- This part closes the underside of a rack's side runner, rests on the floor and lets the site anchor the rack.
- Datum: the rack's front plane and the runner's centreline.
- Runner above: a channel 40 wide, open downward, from 4 to 600.8 mm.
- End fittings fill 0 to 4 and 606 to 610 mm.
- Two cross members meet the runner's inner side: one at 40 to 160 mm, reaching down almost to the floor, and one at 537 to 569 mm, 20 mm above it.
- Two M12 floor anchors a side, drilled from above. Nothing may stick out past the runner's outer side, where people walk.
- Load: a rearward push on the empty rack brings 212 N m to each side, tipping it about the sole's rear end.
- Wet floor, sometimes shimmed. 1000 needed a year.

A flat plate does all of this, so the sole is laser-cut from 4 mm S235 with no folds: 602 long and 40 wide, to fit between the end fittings and match the runner.

The anchors need lugs, and these can only point inward. Each stands just behind a cross member, with its hole at 182 and 588 mm from the front and 40 mm from the centreline. The 14 mm holes suit M12 anchors.

The front anchor resists tipping over 606 − 182 = 424 mm, so it pulls with 212 / 0.424 = 500 N. That acts 20 mm from the runner's side on a lug 36 wide and 4 thick: 500 × 20 / 96 = 104 MPa, under half the yield. A 2 mm lug would see four times as much and bend.

The lugs' free corners are rounded to 8 mm, since feet and mops pass there.

The part in build123d (millimetres):

```python
"""Sole. Stitch-welded under a runner, which it closes to a box; it lies flat on the floor or on shims.

The origin is at mid-thickness on the runner's centreline, 305 behind the rack's front; +x is rearward, +y inward.
"""

from build123d import *

PLATE = 4
CORNER_R = 2
DEPTH = 610
RUNNER_W = 40
SOLE_L, LUG_W, LUG_L, LUG_R = DEPTH - 2 * PLATE, 36, 40, 8
ANCHOR_HOLE, ANCHOR_YS = 14, (182, DEPTH - PLATE - LUG_W / 2)  # for the site's M12 floor anchors
ANCHORS = [(y - DEPTH / 2, (RUNNER_W + LUG_L) / 2) for y in ANCHOR_YS]

with BuildPart() as sole:
    with BuildSketch() as outline:
        Rectangle(SOLE_L, RUNNER_W)
        with Locations(*ANCHORS):
            Rectangle(LUG_W, LUG_L)
        fillet(outline.vertices().filter_by_position(Axis.Y, -RUNNER_W, RUNNER_W), CORNER_R)
        fillet(outline.vertices().group_by(Axis.Y)[-1], LUG_R)
    extrude(amount=PLATE / 2, both=True)
    with Locations(*ANCHORS):
        Hole(ANCHOR_HOLE / 2)

result = sole.part
```
